- Floor of a hand-cranked window operator: closes the housing from below and holds the unit to the sill.
- Datum: x from the middle, y outward from a line 2 mm outside the sill rib's centre, z up from the sill (mm).
- Sill: No. 8 flat-head screws at x ±21.5, ±37.5, ±53.5, y 20.3, and x ±53.5, y 7.5. Rib 3.5 wide, 1.2 high, centred on y −2.
- Housing rim at z 4.5. Its posts pass through and are headed beneath: 4 diameter at (±53, −13.5), (−38, −27.5), (50.5, −27); 4.7 at (14.5, −16.5).
- Gear sleeve, 7.42 diameter, round the last post, foot at z 4; 2 kN sideways, shared with the housing.
- Arm turning about that post, underside z 5. At its limit its edge runs from (−21.9, −23.8) to (27.7, −27.7).
- Worm's 7 mm ball tip at (37.6, −7.1, 7.5); thrust 1.7 kN, outward and 35° down. Its thread, 16.9 diameter, starts 5 mm up the shaft from the ball's centre and dips to z 4.4.
- Frame cut-out 125 wide; damp; 100,000 a year.

The base has to locate a gear centre, a worm tip, a swinging arm and eight screws, so one zinc die casting, tumbled and painted, suits 100,000 a year.

It is 4.5 mm thick at the rim but cored from below to a 2 mm plate with 1.5 mm ribs. Bosses of 10 mm remain round the screws, which sit in 82° countersinks. A 4 × 1.5 mm groove takes the sill rib.

The arm slides on lands 0.5 mm high, so it does not rub on the whole plate. A lug 3.2 mm high meets the arm's edge at its limit. The sleeve sits in a pocket 1 mm deep, which takes its side load off the post.

The worm's tip rests in a cradle open upwards, along the die's pull. There 1.7 kN on a 7 mm ball is 44 MPa. The post heads are sunk below the plate, clear of the sill.

The part in CadQuery (millimetres):

```python
"""Base."""

from math import asin, atan2, cos, degrees, radians, sin, tan
import cadquery as cq

BASE_T, DRAFT = 4.5, 3
PLATE_T, LAND, WALL = 2, 0.5, 2
BASE_HALF = [(0, -40.3, 380), (54.8, -33.8, 6.5), (61.5, -14, 15), (61.5, 25.5, 8)]
FOOT_HALF = [(0, -38.2, 360), (54, -32.2, 5), (61, -12, 15), (61, 25, 7.5)]
CORING_HALVES = [[(14, -33.6, 0), (53, -29.5, 0), (53, -6, 0)], [(47.5, 2, 0), (47.5, 23, 0)]]
RIB_W, SCREW_BOSS_D, CENTRE_BOSS_D, CELL_R = 1.5, 10, 14, 0.8
SILL_SLOT_Y, SILL_SLOT_W, SILL_SLOT_H = -2, 4, 1.5  # takes the rib of the sill
SCREW_SPAN, SCREW_PITCH, SCREW_Y, INNER_SCREW_Y = 107, 16, 20.3, 7.5
SCREW_HOLE, SCREW_SINK, SCREW_SINK_ANGLE = 4.5, 8.5, 82  # No. 8 flat head screw
RIGHT_SCREWS = [(SCREW_SPAN / 2 - k * SCREW_PITCH, SCREW_Y) for k in range(3)] + [(SCREW_SPAN / 2, INNER_SCREW_Y)]
SCREWS = RIGHT_SCREWS + [(-x, y) for x, y in RIGHT_SCREWS]
RECESS_X, RECESS_Y, RECESS, RECESS_DEPTH = 44.5, 7, (8, 6.5), 0.5
PANEL_Y, PANEL, PANEL_DEPTH = 18, (5.5, 11), 0.3  # sunk between the screw seats
LUG_FROM, LUG, LUG_H = 4, (12, 4), 3.2  # keeps the carrier arm from swinging into the frame
REAR_POSTS, FRONT_POSTS = [(-53, -13.5), (53, -13.5)], [(-38, -27.5), (50.5, -27)]
POST_D = 5
TENON_D = 4
POST_DRAFT = 0.55
POST_PLAY = 0.1
POST_HEAD_Z = 1.8
POST_HEAD_SPREAD = 1.45
SUN_AT = (14.5, -16.5)
WORM_MODULE = 1.25
WORM_PITCH_D = 14.4
WHEEL_TEETH = 22
GEAR_T = 4
HUB_PLAY = 0.1
GEAR_FLOAT = 0.2
SUN_BORE = 7.5
BEARING_SEAT = 1
BOSS_SEAT = 2
GEAR_WASHER = (8, 14, 1)  # DIN 988, takes the wheel's thrust
SLOPE = 35
LEAD_ANGLE = degrees(asin(WORM_MODULE / WORM_PITCH_D))
HELIX = SLOPE - LEAD_ANGLE
WHEEL_R = WORM_MODULE * WHEEL_TEETH / 2 / cos(radians(HELIX))
WORM_R = WORM_PITCH_D / 2 + WORM_MODULE
THREAD_END = 6.5
THREAD_CHAMFER = 1.6
BALL_AT = -11.5
BALL_D = 7
ARM_T = 3
CARRIER_LIMIT = 6  # the carrier arm's angle on its lug
CARRIER = [(12, -12.5, 10), (10, 9.5, 9), (-14, 13, 10), (-43.5, 48.4, 17), (-92, 47.3, 10), (-98, 46.1, 10),
           (-168, 45.3, 6.3), (-168, 32.4, 6.2), (-148, 30.5, 50), (-50.5, 28.7, 5), (-37, -3.5, 10)]  # hub
CARRIER_Z = BASE_T + LAND
SUN_Z = CARRIER_Z + ARM_T + HUB_PLAY
WHEEL_Z = SUN_Z + GEAR_T
WASHER_Z = WHEEL_Z + GEAR_T + GEAR_FLOAT
POST_Z = WASHER_Z + GEAR_WASHER[2]
SEAT_Z = POST_Z + BOSS_SEAT
WORM = cq.Plane(
    (SUN_AT[0] + WHEEL_R + WORM_PITCH_D / 2, SUN_AT[1], WHEEL_Z + GEAR_T / 2),
    (1, 0, 0),
    (0, -cos(radians(SLOPE)), sin(radians(SLOPE))),
)


def outline(corners):
    wire = cq.Wire.makePolygon([cq.Vector(x, y) for x, y, _ in corners], close=True)
    for x, y, radius in corners:
        if radius:
            corner = min(wire.Vertices(), key=lambda v: (v.Center() - cq.Vector(x, y)).Length)
            wire = wire.fillet2D(radius, [corner])
    return wire


def both_sides(half):
    return half + [(-x, y, radius) for x, y, radius in reversed(half) if x]


def rounded(points, size, radius):
    """Rectangles with rounded corners, centred on the points."""
    return cq.Sketch().push(points).rect(*size).reset().vertices().fillet(radius)


def level(z):
    return cq.Workplane("XY", origin=(0, 0, z))


def terrace(corners, bottom, top, angle=DRAFT, edge=0):
    """A block that narrows from bottom to top, with the far edges rounded."""
    block = level(bottom).placeSketch(cq.Sketch().face(outline(corners))).extrude(top - bottom, taper=angle)
    if edge:
        block = block.faces(">Z" if top > bottom else "<Z").edges().fillet(edge)
    return block


def turned(profile):
    """A round piece from its (radius, z) corners."""
    return cq.Workplane("XZ").polyline(profile).close().revolve(360, (0, 0, 0), (0, 1, 0))


def peg(d, bottom, top, angle=DRAFT):
    """A drafted round boss, d across at bottom."""
    tip = d / 2 - abs(top - bottom) * tan(radians(angle))
    return turned([(0, bottom), (d / 2, bottom), (tip, top), (0, top)])


def post_d(d, top, z):
    return d - 2 * (top - z) * tan(radians(POST_DRAFT))


def place(at, z, turn=0):
    return cq.Location((at[0], at[1], z), (0, 0, 1), turn)


def polar(r, angle):
    return r * cos(radians(angle)), r * sin(radians(angle))


under = BASE_T - PLATE_T
ball = WORM.toWorldCoords((0, 0, BALL_AT))
seat = BALL_D / 2 + 0.1
posts = [(SUN_AT, post_d(POST_D, SEAT_Z, CARRIER_Z)), *((at, TENON_D) for at in REAR_POSTS + FRONT_POSTS)]

# leaves a rim, ribs and bosses under the plate
cells = cq.Sketch()
for half in CORING_HALVES:
    cells = cells.face(outline(both_sides(half)))
cells = (
    cells.push(SCREWS)
    .circle(SCREW_BOSS_D / 2, mode="s")
    .push(REAR_POSTS + FRONT_POSTS)
    .circle(TENON_D * POST_HEAD_SPREAD / 2 + WALL + 0.5, mode="s")
    .push([SUN_AT])
    .circle(CENTRE_BOSS_D / 2, mode="s")
    .push([(0, 0)] + [(x, 0) for x, _ in SCREWS if abs(x) < SCREW_SPAN / 2])
    .rect(RIB_W, 80, mode="s")
    .reset()
    .clean()
    .vertices()
    .fillet(CELL_R)
)
coring = (
    cq.Workplane("XY")
    .placeSketch(cells)
    .extrude(under, taper=DRAFT)
    .faces(">Z")
    .edges()
    .fillet(0.5)
    .cut(peg(20, BASE_T, 1, 20).translate((ball.x, ball.y - 4, 0)))
)

base = (
    terrace(both_sides(BASE_HALF), under, BASE_T, DRAFT, 0.6)
    .union(terrace(both_sides(FOOT_HALF), under, 0))
    .cut(coring)
)
base = base.cut(
    cq.Workplane("XY").center(0, SILL_SLOT_Y).rect(2 * SCREW_SPAN, SILL_SLOT_W).extrude(SILL_SLOT_H, taper=DRAFT)
)

# lands under the carrier arm
lands = (
    cq.Workplane("XY", origin=(*SUN_AT, BASE_T))
    .circle(9)
    .moveTo(*polar(18.5, 115))
    .threePointArc(polar(18.5, 145), polar(18.5, 175))
    .tangentArcPoint(polar(21.5, 175), relative=False)
    .threePointArc(polar(21.5, 145), polar(21.5, 115))
    .tangentArcPoint(polar(18.5, 115), relative=False)
    .close()
    .extrude(LAND)
)
base = base.union(lands)

# seat of the centre bearing
base = base.cut(peg(SUN_BORE + 2 * POST_PLAY, CARRIER_Z, CARRIER_Z - BEARING_SEAT).translate((*SUN_AT, 0)))

heel, hub = CARRIER[-1][:2], CARRIER[0][:2]
heading = degrees(atan2(hub[1] - heel[1], hub[0] - heel[0]))
lug_at = (LUG_FROM + LUG[0] / 2, LAND * tan(radians(DRAFT)) - LUG[1] / 2)
base = base.union(
    cq.Workplane(cq.Plane(place(SUN_AT, BASE_T, CARRIER_LIMIT) * place(heel, 0, heading)))
    .placeSketch(rounded([lug_at], LUG, 1))
    .extrude(LUG_H, taper=DRAFT)
)

# cradle for the worm's tip
cradle = (2 * (seat + WALL), 2 * (seat + WALL))
base = base.union(level(BASE_T).placeSketch(rounded([(ball.x, ball.y)], cradle, 2)).extrude(5, taper=DRAFT))
clear, under_thread = WORM_R + 0.5, -THREAD_END - 0.6
worm_room = turned([(0, BALL_AT), (seat, BALL_AT), (seat, under_thread), (WORM_R - 2, under_thread),
                    (clear, under_thread + THREAD_CHAMFER), (clear, 0), (0, 0)])
base = (
    base.cut(cq.Workplane(obj=worm_room.val().moved(WORM.location)))
    .cut(cq.Workplane(WORM).workplane(offset=BALL_AT).box(2 * seat, 4, 6, centered=(True, False, False)))
    .cut(cq.Workplane("XY", origin=ball.toTuple()).circle(seat).extrude(5))
    .cut(cq.Workplane("XY", origin=ball.toTuple()).sphere(seat))
)

recesses = rounded([(-RECESS_X, RECESS_Y), (RECESS_X, RECESS_Y)], RECESS, 1)
base = base.cut(level(BASE_T).placeSketch(recesses).extrude(-RECESS_DEPTH, taper=20))
panel_x = [SCREW_SPAN / 2 - (k + 0.5) * SCREW_PITCH for k in range(2)]
panels = rounded([(side * x, PANEL_Y) for side in (-1, 1) for x in panel_x], PANEL, 0.8)
base = base.cut(level(BASE_T).placeSketch(panels).extrude(-PANEL_DEPTH, taper=20))

base = (
    base.copyWorkplane(level(BASE_T))
    .pushPoints(SCREWS)
    .cskHole(SCREW_HOLE, SCREW_SINK, SCREW_SINK_ANGLE, BASE_T)
)
for at in SCREWS:
    base = base.cut(peg(SCREW_HOLE + 1.5, 0, 1.5).translate((*at, 0)))
for at, d in posts:
    base = base.copyWorkplane(level(CARRIER_Z)).pushPoints([at]).hole(d + 2 * POST_PLAY)
    base = base.cut(peg(d * POST_HEAD_SPREAD + 1, 0, POST_HEAD_Z).translate((*at, 0)))

result = base
```
